The upper tail fairing of a flooded survey submarine, one a year, closes the top quarter of the hull between two aluminium frame rings, where the hull grows over 708 mm from 1,144 mm square with 414 mm corners to 1,270 mm square with 320 mm corners. Measured from its aft edge, M6 threads wait in the rings at 16 mm (seven, over 800 mm of girth) and at 691 mm (nine, over 960 mm), and in a strap under each corner seam (five, from 64 to 564 mm, 17 mm from the seam); a beacon with a head 104 mm across stands upright at 434 mm, 307 mm to starboard. It has sea on both faces at up to 30 MPa and near freezing, with water passing at 6 knots, and must come off without disturbing the beacon.

The surface curves both ways, so sheet can't simply be rolled to it. ASA formed over a tool gives the shape without a steel die; the router then trims it. The wall is 3.7 mm.

At depth and in the cold, ASA shrinks about 0.36 per cent more than the aluminium frame, or 1.3 mm from the middle to either end. Tight screws would strain it. All 26 holes are therefore 11 mm wide for M6 screws with flat 16 mm heads, and along the hull they are set outward by the expected shrinkage, so that they centre on the screws at depth.

The edges stop 1 mm short of the corner seams. The beacon's hole is 110 mm across and cut vertically, which leaves 3 mm round the head as the panel lifts straight off.

The model, in build123d:

```python
"""Top panel, where it lies in the hull: x runs forward from the tip of the propeller cap, y to port, z up from the centreline. Its aft edge is at x = 1691."""

import math
from functools import cache
from typing import NamedTuple
from build123d import *

HALF, CORNER = 635, 320  # the parallel body: half width and corner radius
SKIN = 4  # aluminium skins
WALL = 3.7  # fairings as formed
SEAM = 1  # a panel ends this far short of its seam
X_STERN, R_STERN = 172, 81
X_CONE, R_CONE = 540, 211
X_PANEL = 1690  # ring seam of the tail
X_FULL = 2365  # the tail reaches the full section
X_JOINTS = (2445, 4025)
X_NOSE = 5470
NOSE_EDGE = 315
CORNER_SLOPE = 0.37  # the tail's four corners rise a little faster than its flats
Z_FLANK = 204
BAND = 45
STRAP_ROW = 17
BEACON_AT = (2125, -307)
BEACON_HOLE = 110
PANEL_ROW_X = 556
HUB_ROW = (-105, 0, 105)
CLEARANCE = {3: 3.4, 4: 4.5, 5: 5.5, 6: 6.6, 8: 9, 10: 11, 12: 13.5, 16: 17.5}
PANEL_SHRINK = 0.0036
PANEL_HOLE = 11
UP = (Align.CENTER, Align.CENTER, Align.MIN)
SIDES = (-1, 1)  # starboard, port


def facing(point, normal, x_dir=None):
    return (Plane(point, x_dir, normal) if x_dir else Plane(point, z_dir=normal)).location


def spread(first, last, count):
    return [first + (last - first) * k / (count - 1) for k in range(count)]


def raised(places, by):
    return [place * Pos(0, 0, by) for place in places]


def within(frames, places):
    return [frame * place for frame in frames for place in places]


def local(frame, places):
    return within([frame.inverse()], places)


class Holes(NamedTuple):
    """Like holes. Each place lies in a mouth, with its z out of the work."""

    places: list
    d: float
    depth: float
    tap: float = 0
    pitch: float = 0
    thread: float = 0
    sink: float = 0
    ream: bool = False


def clear(places, size, depth):
    return Holes(places, CLEARANCE[size], depth + 1)


def drill(*groups):
    """Cuts the holes out of the part that is being built."""
    for holes in groups:
        r = holes.d / 2
        wall = [(holes.sink / 2 + 1.5, 1.5), (r, r - holes.sink / 2)] if holes.sink else [(r, 1.5)]
        if holes.tap:
            wall = [(holes.tap / 2, 1.5), (holes.tap / 2, -holes.thread), (r, -holes.thread)]
        cutter = Solid.revolve(outline([(0, 1.5), *wall, (r, -holes.depth), (0, -holes.depth)], Plane.XZ), 360, Axis.Z)
        with Locations(*holes.places):
            add(cutter, mode=Mode.SUBTRACT)


def outline(points, plane=Plane.XY):
    return Face(Wire.make_polygon([plane.from_local_coords(p) for p in points]))


CONE_SLOPE = (R_CONE - R_STERN) / (X_CONE - X_STERN)
ROOT2 = math.sqrt(2)


def faired(x, start, slope, end):
    """Height and slope of a line from the cone's rim that runs through an arc into the parallel body."""
    angle = math.atan(slope)
    radius = (X_FULL - X_CONE - (end - start) / slope) / math.tan(angle / 2)
    back = max(X_FULL - x, 0)
    if back > radius * math.sin(angle):
        return start + slope * (x - X_CONE), slope
    rise = math.sqrt(radius**2 - back**2)
    return end - radius + rise, back / rise


def diagonal(x, inset=0):
    """From the centreline to the middle of a corner, that far under the surface."""
    d, slope = faired(x, R_CONE + 0.6, CORNER_SLOPE, ROOT2 * (HALF - CORNER) + CORNER)
    return d - inset * math.hypot(1, slope)


def section(x, inset=0):
    """Half width and corner radius at x, that far under the surface."""
    if x > X_NOSE - NOSE_EDGE:
        drop = NOSE_EDGE - math.sqrt((NOSE_EDGE - inset) ** 2 - (x - X_NOSE + NOSE_EDGE) ** 2)
        return HALF - drop, CORNER - drop
    half, slope = faired(x, R_CONE, CONE_SLOPE, HALF)
    half -= inset * math.hypot(1, slope)
    return half, min((ROOT2 * half - diagonal(x, inset)) / (ROOT2 - 1), half - 0.5)


def girth(x, inset=0):
    """Along the surface from the middle of a side to the middle of a corner."""
    half, corner = section(x, inset)
    return half - corner + corner * math.pi / 4


def skin_point(x, s, inset=0):
    """On the top quarter, s along the girth to port."""
    half, corner = section(x, inset)
    flat = half - corner
    angle = max(abs(s) - flat, 0) / corner
    return Vector(x, math.copysign(min(abs(s), flat) + corner * math.sin(angle), s), flat + corner * math.cos(angle))


def on_skin(x, s):
    point = skin_point(x, s)
    along, across = skin_point(x + 0.5, s) - skin_point(x - 0.5, s), skin_point(x, s + 0.5) - skin_point(x, s - 0.5)
    return facing(point, along.cross(across), along)


QUARTERS = TOP, STARBOARD, BOTTOM, PORT = [Rot(turn, 0, 0) for turn in (0, 90, 180, 270)]


def skin_row(x, girths, quarters=QUARTERS):
    return within(quarters, [on_skin(x, s) for s in girths])


def both(*values):
    return [side * v for v in values for side in SIDES]


LAND_ROW = BAND + 18


def corner_screws(stations):
    """Both sides of the seam between the top and the starboard quarter."""
    return [place for x in stations for place in (on_skin(x, STRAP_ROW - girth(x)), STARBOARD * on_skin(x, girth(x) - STRAP_ROW))]


def seam_screws(stations, z, side=-1, rows=SIDES):
    return [(PORT if side > 0 else STARBOARD) * on_skin(x, -side * (z + row * STRAP_ROW)) for x in stations for row in rows]


HUB_SCREWS = skin_row(PANEL_ROW_X, HUB_ROW)
PANEL_RING_SCREWS = [place for row in both(STRAP_ROW) for place in skin_row(X_PANEL + row, spread(*both(400), 7))]
TAIL_RING_SCREWS = skin_row(X_JOINTS[0] - LAND_ROW, spread(*both(480), 9), [TOP, STARBOARD, PORT]) + skin_row(X_JOINTS[0] - LAND_ROW, both(360, 480), [BOTTOM])
AFT_STRAP_SCREWS = corner_screws(spread(1010, 1635, 6))
SHOULDER_STRAP_SCREWS = corner_screws(spread(1755, 2255, 5))
FLANK_STRAP_SCREWS = {side: seam_screws(spread(1750, 2325, 6), Z_FLANK, side, [-1]) for side in SIDES}  # in the hull's sides; none of them is the top panel's
PANEL_SCREWS = [
    *HUB_SCREWS, *PANEL_RING_SCREWS, *TAIL_RING_SCREWS, *within(QUARTERS, AFT_STRAP_SCREWS + SHOULDER_STRAP_SCREWS),
    *[place for side in SIDES for place in FLANK_STRAP_SCREWS[side]],
]  # fmt: skip


def own_screws(screws, x0, x1, keep, frame=TOP):
    """Those of the panel between two stations; keep tells by y and z which are its own."""
    return [p for p in local(frame, screws) if x0 < p.position.X < x1 and keep(p.position.Y, p.position.Z)]


def panel_holes(x0, x1, keep, frame=TOP, located=0):
    """They are spread from the panel's middle by as much as it shrinks. Those less than located from its middle are close holes, which place the straps."""
    screws = [(p, p.position.X - (x0 + x1) / 2) for p in raised(own_screws(PANEL_SCREWS, x0, x1, keep, frame), 1)]
    wide = Holes([Pos(PANEL_SHRINK * off, 0) * p for p, off in screws if abs(off) >= located], PANEL_HOLE, SKIN + 3)
    return [wide, clear([p for p, off in screws if abs(off) < located], 6, SKIN + 2)] if located else [wide]


def quarter_curve(x, inset, past=-SEAM):
    """The top quarter of a section as one curve, which runs that far past the middle of both corners."""
    end = girth(x, inset) + past
    points = [skin_point(x, s, inset) for s in spread(-end, end, 25)]
    ways = [(skin_point(x, s + 0.01, inset) - skin_point(x, s - 0.01, inset)).normalized() * (end / 12) for s in (-end, end)]
    return Edge.make_spline(points, ways, parameters=list(range(25)), scale=False)


@cache
def quarter_shell(x0, x1):
    wires = []
    for x in spread(x0, x1, 13):
        outer, inner = quarter_curve(x, 0), quarter_curve(x, WALL)
        wires.append(Wire([outer, Edge.make_line(outer @ 1, inner @ 1), inner, Edge.make_line(inner @ 0, outer @ 0)]))
    return Solid.make_loft(wires)


FORE_PANEL_X = (X_PANEL + SEAM, X_JOINTS[0] - BAND - SEAM)
TOP_PANEL_HOLES = panel_holes(*FORE_PANEL_X, lambda y, z: z > abs(y))

with BuildPart() as panel:
    add(quarter_shell(*FORE_PANEL_X))
    with Locations(BEACON_AT):
        Cylinder(BEACON_HOLE / 2, 2 * HALF, align=UP, mode=Mode.SUBTRACT)
    drill(*TOP_PANEL_HOLES)

result = panel.part
```
